- Sits on a hook shaft of a sack gripper between bearing and hook hub. It keeps the bearing against its shaft shoulder and cement dust off the seal.
- Datum: the bearing's outer end face, measured outward along the shaft.
- Shaft: 25 mm h8. The hub's face is at 28.5 mm, where its bore opens to 35 mm.
- Only the bearing's turning inner ring may be touched, 25 to 35 mm in diameter.
- At one end of each shaft, a circlip beside the bearing leaves a free circle of 41 mm from 0 to 2 mm.
- The fixed housing ends at 6.5 mm, with a 53 mm mouth. The shaft may tilt in it by 1.5 degrees.
- It must hold by itself while the hub is off.
- 48 a year.

This is one turned piece with three diameters, 28.5 mm long to fill the space from bearing to hub. The bore is 25.1 mm, so it slides on by hand.

The end at the bearing is 32 mm in diameter. It touches only the inner ring and passes inside the circlip. At 9 mm comes a dust flange, 3 mm thick and 56 in diameter. It covers the housing's 53 mm mouth and stays 2.5 mm off its face. A tilt of 1.5 degrees moves the flange's rim by 0.7 mm, so it never rubs.

Outside the flange the body grows to 38 mm, which bears on the hub round its 35 mm mouth and gives an M6 set screw more than 6 mm of thread. The screw grips the shaft and keeps spacer and bearing in place while a hook is changed. Stainless needs no plating, which would eat into the bore's small play.

The model, in OpenSCAD:

```openscad
// Shaft spacer.

$fn = 96;
eps = 0.01;

LEAD_IN = 0.5;
BRACKET_Y = 361;
BEARING_BORE = 25;
BEARING_W = 18;
CIRCLIP_T = 2;
CIRCLIP_LAND = 4.5;
HOUSING_L = 13;
BEARING_AT = HOUSING_L - CIRCLIP_LAND - CIRCLIP_T - BEARING_W;  // its inner face, from the bracket's outer one
SHOULDER_Y = BRACKET_Y + BEARING_AT;
SEAT_END = SHOULDER_Y + BEARING_W;
HUB_Y = 396;
SLEEVE_D = 32;
SLEEVE_BODY = 38;
SLEEVE_PLAY = 0.1;
SLEEVE_SCREW = 7;
SHIELD_D = 56;
SHIELD_GAP = 2.5;
SHIELD_T = 3;
SLEEVE_L = HUB_Y - SEAT_END;
SHIELD_AT = BRACKET_Y + HOUSING_L + SHIELD_GAP - SEAT_END;

module pocket(d, depth) {
    translate([0, 0, -depth])
        cylinder(d = d, h = depth + eps);
}

// A solid about z from its half section of [diameter, z].
module turned(profile) {
    rotate_extrude()
        polygon([for (p = profile) [p[0] / 2, p[1]]]);
}

SLEEVE_BORE = BEARING_BORE + SLEEVE_PLAY;
SLEEVE_PROFILE = [
    [SLEEVE_BORE + 2 * LEAD_IN, 0],
    [SLEEVE_D, 0],
    [SLEEVE_D, SHIELD_AT],
    [SHIELD_D, SHIELD_AT],
    [SHIELD_D, SHIELD_AT + SHIELD_T],
    [SLEEVE_BODY, SHIELD_AT + SHIELD_T],
    [SLEEVE_BODY, SLEEVE_L],
    [SLEEVE_BORE, SLEEVE_L],
    [SLEEVE_BORE, LEAD_IN]
];
SLEEVE_TAP = [0, -SLEEVE_BODY / 2, SLEEVE_L - SLEEVE_SCREW];

difference() {
    turned(SLEEVE_PROFILE);
    translate(SLEEVE_TAP)
        rotate([90, 0, 0])
            pocket(6, SLEEVE_BODY / 2);
}
```
